This piece carries glue at up to 0.66 MPa to an 18-gauge needle, 0.84 mm inside. It hangs under a 6 mm thick frame plate with a 12.1 mm hole, held from above by an M12x1 nut 3 mm thick. Measured down from the plate's underside, a sealing disc of 10.9 mm, 2.5 mm thick, has its top at 13 mm, and a nose cap with a male M12x1 thread traps it from below. A 4 mm stem slides through the whole length and pulls the disc upwards with 153 N. Around the stem, above the glue, go three O-rings of 1.5 mm cord and three 1 mm spacers, a stack 8.1 mm high, under a gland nut with an M8x0.75 thread. Glue arrives from the side through an elbow with a 3.5 mm long M5 stud and a hexagon 10.6 mm across its corners. We build 200 a year.

Everything here lies on the stem's axis, so the body is turned from 6061, one end after the other, with the inlet milled last.

A 19 mm shoulder seats against the frame. The M12 neck above it is 10 mm long: 6 for the plate, 3 for the nut and 1 to spare. The packing bore is 6.65 mm, which squeezes the 1.5 mm cords by 12% on the stem, and a cone at its mouth leads them in.

The glue chamber is 4.8 mm wide. Around the stem that leaves 5.5 mm², ten times the needle's bore, so the needle sets the flow. The same narrow edge backs the sealing disc close to the stem. The inlet enters 0.4 mm below the chamber's top, so little glue stands still there. An 11 mm spot face gives the elbow a flat seat.

The part in OpenSCAD (millimetres):

```openscad
// Valve body. z runs up the stem's axis; the underside of the frame plate is at z = -37.

$fn = 96;
eps = 0.01;

LEAD = 0.5;  // lead-in chamfer
BREAK = 0.3;  // lead-in on small pieces
M5_D = 5;
M5_CORE = 4.2;
M8F_D = 8;
M8F_CORE = 7.25;
M12F_D = 12;
M12F_CORE = 11;

PORT_THREAD = 4.5;
FRAME_L = 37;
STEM_D = 4;
SLIDING_GAP = 2.65;
PORT_SPOT = 11;
BODY_D = 19;
BODY_NECK = -27;
BODY_END = -58;
PACKING_D = STEM_D + SLIDING_GAP;
PACKING_TOP = -31.7;
PACKING_LEAD = 0.6;
PACKING_BOTTOM = -40.5;
CHAMBER_D = 4.8;
CHAMBER_TOP = -41.5;
SEAT_Z = -50;
PACKING_THREAD = 3.5;
NOSE_THREAD = 6;

// Turned outlines from bottom to top as [diameter, z]
BODY_OUT = [
    [BODY_D - 2 * LEAD, BODY_END],
    [BODY_D, BODY_END + LEAD],
    [BODY_D, -FRAME_L - BREAK],
    [BODY_D - 2 * BREAK, -FRAME_L],
    [M12F_D, -FRAME_L],
    [M12F_D, BODY_NECK - LEAD],
    [M12F_D - 2 * LEAD, BODY_NECK]
];
BODY_IN = [
    [M12F_D, BODY_END],
    [M12F_D, BODY_END + NOSE_THREAD],
    [M12F_CORE, BODY_END + NOSE_THREAD],
    [M12F_CORE, SEAT_Z],
    [CHAMBER_D, SEAT_Z],
    [CHAMBER_D, CHAMBER_TOP],
    [STEM_D + 0.2, CHAMBER_TOP],
    [STEM_D + 0.2, PACKING_BOTTOM],
    [PACKING_D, PACKING_BOTTOM],
    [PACKING_D, PACKING_TOP - PACKING_LEAD],
    [M8F_CORE, PACKING_TOP],
    [M8F_CORE, BODY_NECK - PACKING_THREAD],
    [M8F_D, BODY_NECK - PACKING_THREAD],
    [M8F_D, BODY_NECK]
];
INLET_Z = -44;
INLET_FACE = 8;

module half_section(outside, inside) {
    polygon([
        for (p = outside) [p[0] / 2, p[1]],
        for (i = [len(inside) - 1 : -1 : 0]) [inside[i][0] / 2, inside[i][1]]
    ]);
}

// A hole down from z = 0
module drilled(d, depth) {
    translate([0, 0, -depth])
        cylinder(d = d, h = depth + eps);
}

difference() {
    rotate_extrude()
        half_section(BODY_OUT, BODY_IN);

    // glue inlet
    translate([0, INLET_FACE, INLET_Z])
        rotate([-90, 0, 0]) {
            cylinder(d = PORT_SPOT, h = BODY_D);
            drilled(M5_D, PORT_THREAD);
            drilled(M5_CORE, INLET_FACE);
        }
}
```
